- The moving plate of a motor's holding brake. Springs press it forward onto a friction lining, and a coil pulls it back.
- Datum: the shaft's axis and the lining's face.
- Lining: a ring of 84 to 108 mm.
- Behind, across a gap of 0.25 mm: two magnet poles, 50 to 79 mm and 107 to 135 mm in diameter. They send 2.6 mWb through the plate.
- Six springs push on a 120 mm circle, 1,206 N in all.
- Three fixed pins of 9 mm, on the same circle at 90°, 210° and 330°, guide the plate and stop it turning.
- One lining face brakes with up to 26 N m, so each pin takes about 145 N.
- The plate's thickness takes from the gap, and may vary by ±0.02 mm.
- The 35 mm shaft turns inside it. Dry, dusty, hot.
- Make 3,000 a year.

Flux sets the thickness and the gap sets the accuracy. S235 plate conducts well enough. It is laser cut, drilled in a jig, then ground on both faces and phosphated.

The flux crosses the plate from the inner pole to the outer one. The narrowest section is the cylinder at 79 mm diameter: π x 79 x 7.8 = 1,940 mm². There 2.6 mWb makes 1.34 T, still below saturation, so the plate is 7.8 mm thick.

Its outline of 50 to 135 mm covers both poles, and the bore clears the shaft by 7.5 mm all round. Three holes of 9.5 mm slide on the 9 mm pins. Their 0.25 mm of play on each side lets the plate move freely, at the price of about a quarter of a degree of free turn each way. The pins press on the hole walls at only 145/(9 x 7.8) = 2 MPa, so no bushes are needed.

CAD program (CadQuery, mm):

```python
"""Brake armature."""

import math
import cadquery as cq

BRAKE_BORE = 50
ARMATURE_T = 7.8
PLATE_D = 135
BRAKE_PCD = 120
SPACERS = 3
SPACER_START = 90
SPACER_HOLE_D = 9.5


def polar(r, angle):
    return (r * math.cos(math.radians(angle)), r * math.sin(math.radians(angle)))


def circle_of(d, count, start=0):
    return [polar(d / 2, start + 360 * k / count) for k in range(count)]


SPACER_PLACES = circle_of(BRAKE_PCD, SPACERS, SPACER_START)


armature = (
    cq.Workplane("XY")
    .circle(PLATE_D / 2)
    .circle(BRAKE_BORE / 2)
    .extrude(ARMATURE_T)
    .cut(
        cq.Workplane("XY")
        .pushPoints(SPACER_PLACES)
        .circle(SPACER_HOLE_D / 2)
        .extrude(ARMATURE_T)
    )
)

result = armature
```
